A 25 t rail cart has a box girder down each side. This part is the right girder's outer wall. y is from the cart's middle, z from the floor.
- The girder carries 104 kN m at mid-span and 92 kN from a wheel at each end.
- Top flange's underside: z 680. Bottom flange's top: z 120. End plates: y ±2,220.
- Bent bearing seats at both ends: back at y ±1,550, top at z 355, outside bend radius 49. On each, at y ±1,850, an M24 nut on a 44 washer needs a spanner; its bolt stands 44 high.
- Air ducts 140 × 70, corners R8, pass at z 630, y −730, −540 and −180.
- Cable grommets for 46 holes: z 635, y −2,095, −20, 290 and 1,330.
- Outer face holds a trough (M6 at y 110 and 350, z 305) and a lever (M6 at y 1,015 and 1,105, z 615).
- 60 a year.

The web has to fill the space between flanges, seats and end plates, so its outline follows them: 4,440 long, 560 deep in the middle and 325 over the seats. I cut it in one piece by laser from 20 mm S355, so no seam falls at the step, where the wheel's load comes in.

The step's inside corner has a radius of 47. The seat's bend has 49, so the web never rides on it. Above each nut I cut a scallop 84 wide and 56 high, which leaves 20 beside the washer for a spanner and 12 above the bolt. That leaves 269 of height, and 92 kN there gives 17 MPa in shear.

The duct holes are 141 × 71, with the play in height all below the duct. The four M6 threads are blind, 12 deep, so the box stays closed behind them. They are drilled and tapped once the girder is welded, when heat can hardly shift them, and before the skirt covers two of them.

The part in CadQuery (millimetres):

```python
"""Right web. With the ways for the pendant's, the charger's and the brake release's cables, and the screws of trough and lever.

Drawn flat: x is the cart's y, y is the height z from the floor, and the outer face lies at z = 10."""

import cadquery as cq

PITCH = {3: 0.5, 4: 0.7, 5: 0.8, 6: 1, 8: 1.25, 10: 1.5, 12: 1.75, 16: 2, 24: 3}  # ISO 261
DRILL_POINT = 0.3  # of the diameter, at 118 degrees
TAP_RUNOUT = 3  # pitches drilled past a blind thread
PLATE = 15
HEAVY = 20
DECK_L = 4500
DECK_Z = 720
UNDER = DECK_Z - HEAVY
OVERHANG = 10
END_Y = DECK_L / 2 - OVERHANG
SPAN_Y = END_Y - HEAVY
AXLE_Y = 1700
WEB_TOP, WEB_FOOT = UNDER - HEAVY, 120
SEAT_R = 34
SEAT_Z = 340
SEAT_Y = 1565
SEAT_TOP = SEAT_Z + PLATE
SEAT_BACK = SEAT_Y - PLATE
SEAT_BOLT = 150  # in y, from the axle to the nut on the seat
SCALLOP_W, SCALLOP_H = 84, 56
DUCT = (140, 70, 4)
DUCT_R = 8
DUCT_PLAY = 0.5
DUCT_YS, DUCT_Z = (-730, -540, -180), 630  # with the left girder's three, 490 cm2 at the top of the battery's bay, which is open below (EN 62485-3)
GROMMET_HOLE = 46
SIDE_EXIT, CHARGE_EXIT, RELEASE_EXIT = (290, 635), (-20, 635), (1330, 635)  # y, z of the ways through the right girder
GIRDER_WAYS = (SIDE_EXIT, CHARGE_EXIT, RELEASE_EXIT)
STOP_Y = 2095
STOP_EXIT = (-STOP_Y, 635)  # the stop button's lead through the web
TROUGH_Y = 230
TROUGH_SCREW = (120, 305)
LEVER_AT = (1060, 635)
LEVER_SCREW = (45, -20)


def both_sides(half):
    """An outline that is symmetric about its second axis."""
    return [*half, *[(-x, y) for x, y in reversed(half)]]


def tap_drill(d):
    return round(d - PITCH[d], 1)


def tapped(d, depth):
    """A blind tapped hole with the drill's point, as a tool that goes down from the origin."""
    drill = tap_drill(d)
    bottom = depth + TAP_RUNOUT * PITCH[d]
    return (
        cq.Workplane("XZ")
        .polyline([
            (0, 0),
            (d / 2, 0),
            (d / 2, -depth),
            (drill / 2, -depth),
            (drill / 2, -bottom),
            (0, -bottom - DRILL_POINT * drill),
        ])
        .close()
        .revolve(360, (0, 0), (0, 1))
    )


def rounded_holes(points, width, height, r):
    """Tools for rectangular holes with rounded corners."""
    return cq.Workplane("XY").pushPoints(points).box(width, height, 2 * HEAVY).edges("|Z").fillet(r)


seat_corners = cq.selectors.BoxSelector(
    (-SEAT_BACK - 1, SEAT_TOP - 1, -1), (SEAT_BACK + 1, SEAT_TOP + 1, 1)
)
scallops = rounded_holes(
    both_sides([(AXLE_Y + SEAT_BOLT, SEAT_TOP)]), SCALLOP_W, 2 * SCALLOP_H, 15
)  # room for the bearing box's nut
duct_holes = rounded_holes(
    [(y, DUCT_Z - DUCT_PLAY) for y in DUCT_YS], DUCT[0] + 2 * DUCT_PLAY, DUCT[1] + 2 * DUCT_PLAY, DUCT_R
)

web = (
    cq.Workplane("XY")
    .polyline(both_sides([(SEAT_BACK, WEB_FOOT), (SEAT_BACK, SEAT_TOP), (SPAN_Y, SEAT_TOP), (SPAN_Y, WEB_TOP)]))
    .close()
    .extrude(HEAVY / 2, both=True)
    .edges(seat_corners)
    .fillet(SEAT_R + PLATE - 2)
    .cut(scallops)
    .cut(duct_holes)
    .pushPoints([STOP_EXIT, *GIRDER_WAYS])
    .circle(GROMMET_HOLE / 2)
    .extrude(HEAVY, both=True, combine="cut")
)

screw_hole = tapped(6, 12)
for at, screw in (((TROUGH_Y, 0), TROUGH_SCREW), (LEVER_AT, LEVER_SCREW)):
    for x, y in both_sides([screw]):
        web = web.cut(screw_hole.translate((at[0] + x, at[1] + y, HEAVY / 2)))

result = web
```
